Two camera windows sit in a plastic bezel, each on a rubber ring. We need the part that holds them in from the front and can be taken off when a window is scratched.

Datum: the centre of the glass window, on the bezel's flat face; x across, y up.
- Glass window: 54 mm in diameter at (0, 0). Germanium window: 42 mm at (0, 63). Both are flush with the face once their rings are squeezed, and 0.4 mm proud before.
- Lenses behind: 44 and 34 mm in diameter; don't cut into their view.
- Pilot holes for 2.9 mm screws at (±42, 3) and (±42, 73).
- A microphone, 12.2 mm in diameter, sticks out at (42, −22).
- The surrounding hood is 117 mm wide inside at y −38.5, 121 at y 75 and 104 at y 112, with 6.5 mm corner radii.

Indoors, handled by hire staff. Quantity: 150 a year.

Both windows need even pressure on their rims, and one flat plate gives that to the two of them with four screws. It is laser-cut from 3 mm 5052, so it needs no bend and no tool, then tumbled.

The plate pulls down flat on the bezel and so sets the squeeze of both rings by itself; tightening harder adds no squeeze, and can strip the screws' threads in the plastic. At 3 mm it stays stiff between screws 84 mm apart.

Its openings are 50 and 38 mm. That holds each window by 2 mm all round and still leaves 2 to 3 mm outside each lens. The web between the openings is 19 mm. The microphone passes through a 12.5 mm hole, and the screws through 3.4 mm holes.

The outline follows the hood with roughly 0.6 to 1 mm to spare, with 6.5 mm corners like the hood's own, so the plate drops in without catching.

The part in build123d (millimetres):

```python
"""Face plate. Lies flat with its back on z = 0: x across, y up. The brief's datum, the centre of the glass window, is at (0, 142, 0)."""

from build123d import *

CLEAR = {3: 3.4, 4: 4.5, 5: 5.5, 6: 6.6, 8: 9}
FACE_T = 3
WINDOWS = {"glass": (142, 54), "germanium": (205, 42)}
FACE_BOLTS, MIC_AT, MIC_D = [(y, z) for y in (-42, 42) for z in (145, 215)], (42, 120), 12
FACE_OUTLINE = [(57.8, 104.1), (59.9, 217), (51.4, 253.2)]  # half widths and heights, inside the hood

with BuildPart() as plate:
    with BuildSketch() as outline:
        Polygon(*FACE_OUTLINE, *[(-x, y) for x, y in FACE_OUTLINE[::-1]], align=None)
        fillet(outline.vertices(), 6.5)
        for d, points in [*((d - 4, [(0, z)]) for z, d in WINDOWS.values()), (CLEAR[3], FACE_BOLTS), (MIC_D + 0.5, [MIC_AT])]:
            with Locations(*points):
                Circle(d / 2, mode=Mode.SUBTRACT)
    extrude(amount=FACE_T)

result = plate.part
```
